Between the motor and output shaft of a small robot's greased gearbox runs an intermediate gear on a fixed 2 mm steel pin; together the two meshes must reduce about 27:1. Heights count from the seat at the pin's foot: an acetal motor pinion (10 teeth, module 0.5, 20 degrees, shift +0.3) stands 15.45 mm to one side at 6.5 to 11, and an acetal output gear (52 teeth, shift −0.3) 15.45 mm to the other side at 1.7 to 4.7, with a 6.6 mm hub up to 6.2 and a 2 mm shaft above. The motor's neck, 6 across, ends at 6.1 and the cover's boss starts at 10; tooth forces at stall are 5 N at the output and 1 N at the motor, speed is 1,635 rpm, and 100,000 are needed a year.

The reduction and the centres lead to 52 teeth driven by the motor and 10 teeth driving the output, moulded as one piece. I choose PA6 because both mating gears are acetal, and unlike plastics wear less on each other.

The small toothing is 6.5 mm long. That lifts the large wheel over the motor's neck and the output hub. Its teeth are shifted outward by 0.3 module, which reduces undercut and leaves almost 1 mm of wall between tooth root and bore. The wheel's teeth are shifted inward to match and thinned by 0.1 for backlash.

The wheel is 3 wide, with both faces recessed 0.8 to a web of 1.4, so it cools evenly and stays round. The bore is 2.1, to run freely on the pin. At 9.5 mm overall it has 0.5 of end play.

The model, in build123d:

```python
"""Cluster gear."""

import math
from build123d import *

SHAFT_D = 2
GEAR_PLAY = 0.1
GEAR_BORE = SHAFT_D + GEAR_PLAY
MODULE, PRESSURE, SHIFT, BACKLASH, PINION_TIP_R = 0.5, 20, 0.3, 0.1, 3.1
PINION_TEETH = 10
WHEEL_TEETH = 52
GEAR_W = 3
CLUSTER_PINION_L = 6.5


def polar(r, angle, about=(0, 0)):
    return (about[0] + r * math.cos(math.radians(angle)), about[1] + r * math.sin(math.radians(angle)))


SIDES = (1, -1)


def outline(corners, plane=Plane.XY):
    """A polygon of corners (u, v) or (u, v, radius)."""
    with BuildSketch(plane, mode=Mode.PRIVATE) as sketch:
        with BuildLine():
            Polyline(*[c[:2] for c in corners], close=True)
        make_face()
        for u, v, r in (c for c in corners if len(c) > 2):
            fillet(sketch.vertices().sort_by_distance((u, v, 0))[0], r)
    return sketch.sketch


def tooth_half_angle(teeth, shift, thinning, r, module):
    """Half the angle that an involute tooth covers at radius r."""
    pitch_r, a = module * teeth / 2, math.radians(PRESSURE)
    b = math.acos(min(pitch_r * math.cos(a) / r, 1))
    return (module * (math.pi / 2 + 2 * shift * math.tan(a)) - thinning) / (2 * pitch_r) + math.tan(a) - a - math.tan(b) + b


def gear_outline(teeth, shift, thinning, module=MODULE):
    """Involute teeth, the first on +x."""
    pitch_r = module * teeth / 2
    root = pitch_r - module * (1.25 - shift)
    tip = PINION_TIP_R if teeth == PINION_TEETH else pitch_r + module * (1 + shift)
    foot = max(root, pitch_r * math.cos(math.radians(PRESSURE)))
    spot = lambda k, side, r: polar(r, 360 * k / teeth + side * math.degrees(tooth_half_angle(teeth, shift, thinning, r, module)))
    edges = []
    for k in range(teeth):
        for side in SIDES:
            edges.append(Edge.make_three_point_arc(*(spot(k, side, r) for r in (foot, (foot + tip) / 2, tip))))
            if foot > root:
                edges.append(Edge.make_line(spot(k, side, root), spot(k, side, foot)))
        edges += [Edge.make_line(spot(k, -1, tip), spot(k, 1, tip)), Edge.make_line(spot(k, 1, root), spot(k + 1, -1, root))]
    return Face(Wire(edges))


def turned(corners, mode=Mode.ADD):
    """Revolves a profile of corners (r, z) or (r, z, radius) about z."""
    with BuildPart(mode=Mode.PRIVATE) as feature:
        revolve(outline(corners, Plane.XZ), Axis.Z)
    return add(feature.part, mode=mode)


def bore(z0, z1, d, lead=0.3):
    """A through bore on the axis with a lead-in at both ends."""
    turned([(0, z0), (d / 2 + lead, z0), (d / 2, z0 + lead), (d / 2, z1 - lead), (d / 2 + lead, z1), (0, z1)], Mode.SUBTRACT)


def gear_wheel(z):
    """A toothed rim on a web."""
    extrude(Pos(0, 0, z) * gear_outline(WHEEL_TEETH, -SHIFT, BACKLASH), GEAR_W, dir=(0, 0, 1))
    r = MODULE * WHEEL_TEETH / 2 - 2.2
    for face, depth in ((z, 0.8), (z + GEAR_W, -0.8)):
        turned([(3.5, face), (r, face), (r - 0.2, face + depth), (3.7, face + depth)], Mode.SUBTRACT)


with BuildPart() as gear:
    gear_wheel(CLUSTER_PINION_L)
    extrude(gear_outline(PINION_TEETH, SHIFT, 0), CLUSTER_PINION_L, dir=(0, 0, 1))
    bore(0, CLUSTER_PINION_L + GEAR_W, GEAR_BORE, 0.2)

result = gear.part
```
